Branches and people must be kept off the cables and motor plugs on the right side of our tracked mower. A rail does this; you design the one for the right, 300 a year.

Coordinates are forward from the machine's origin, out from its middle plane, and up from the ground, in mm. At the rear the rail ends on a pipe clamp around a 25 mm bumper tube, which runs across at −507 forward and 338 up. The clamp sits 240 out, and its outer surface is 16.5 from the tube's axis. At the front the rail ends square on a plate whose face is 391 out, at 331 forward and 358 up. Between them it must pass over the track, which reaches from 392 to 502 out and is up to 376 high at the rear and 290 at the front.

Someone will lean on it: 800 N at any point, without a permanent bend.

The rail rises from the clamp at 50 degrees, turns outwards, runs forward at 482 mm out, and turns in to the front plate. Laid out like this, all three bends are 90 degrees. With one radius of 40 mm they need one die and no change of setting except feed and rotation. Over the track it keeps more than 50 mm clear.

The worst place to lean is the rear outer corner, 242 mm out from the clamp. There 800 N gives 194 N m. Tube of 22 × 2.5 mm has a section modulus of 673 mm³, so that is 288 N/mm² in bending, and about 290 with the twist in the short rising leg. S235 would stay bent. S355 holds, and costs less mass than a thicker tube.

The front end butts square on its plate, for welding. The rear end is notched to a radius of 16.5 mm about the bumper tube's axis, so it sits on the round clamp all the way round. Cut square, it would touch the clamp only along a line and stand off 4.2 mm at the sides, too far for a sound weld where the rail is stressed most. The cut length is about 1,170 mm, and the rail weighs 1.4 kg.

The model, in CadQuery:

```python
"""Right rail."""

from math import cos, radians, sin
import cadquery as cq


def polar(centre, radius, angle):
    return (centre[0] + radius * cos(radians(angle)), centre[1] + radius * sin(radians(angle)))


TRACK_Y = 447
PLATE_T = 5
PLATE_GAP = 124
HALF_GAP = PLATE_GAP / 2
FRAME_Y = TRACK_Y - HALF_GAP - PLATE_T
BUMPER = (-507, 338)
BUMPER_D = 25
RAIL_D, RAIL_WALL, RAIL_BEND, RAIL_RISE, CLAMP_Y, RAIL_Y = 22, 2.5, 40, 50, 240, 482
CLAMP_T = 4
RAIL_TOP, RAIL_END, RAIL_PLATE_T = polar(BUMPER, 159, RAIL_RISE), (331, 358), 6
# From the bumper's axis; the notch trims the tube back to the clamp
RAIL_PATH = [cq.Vector(x, y, z) for (x, z), y in ((BUMPER, CLAMP_Y), (RAIL_TOP, CLAMP_Y), (RAIL_TOP, RAIL_Y),
                                                  (RAIL_END, RAIL_Y), (RAIL_END, FRAME_Y + PLATE_T + RAIL_PLATE_T))]


def bent_tube(path, d, wall, radius):
    edges = []
    start = path[0]
    # Every corner is square, so each bend starts and ends one radius from it
    for before, corner, after in zip(path, path[1:], path[2:]):
        heading = (corner - before).normalized()
        bend_start = corner - heading * radius
        bend_end = corner + (after - corner).normalized() * radius
        edges.append(cq.Edge.makeLine(start, bend_start))
        edges.append(cq.Edge.makeTangentArc(bend_start, heading, bend_end))
        start = bend_end
    edges.append(cq.Edge.makeLine(start, path[-1]))
    line = cq.Wire.assembleEdges(edges)
    return (
        cq.Workplane(cq.Plane(origin=path[0], normal=path[1] - path[0]))
        .circle(d / 2)
        .circle(d / 2 - wall)
        .sweep(cq.Workplane(obj=line))
    )


def make_left_rail():
    # the notch that seats it on the round clamp
    notch = (
        cq.Workplane("XZ", origin=(BUMPER[0], CLAMP_Y, BUMPER[1]))
        .circle(BUMPER_D / 2 + CLAMP_T)
        .extrude(RAIL_D, both=True)
    )
    return bent_tube(RAIL_PATH, RAIL_D, RAIL_WALL, RAIL_BEND).cut(notch)


result = make_left_rail().mirror("XZ")
```
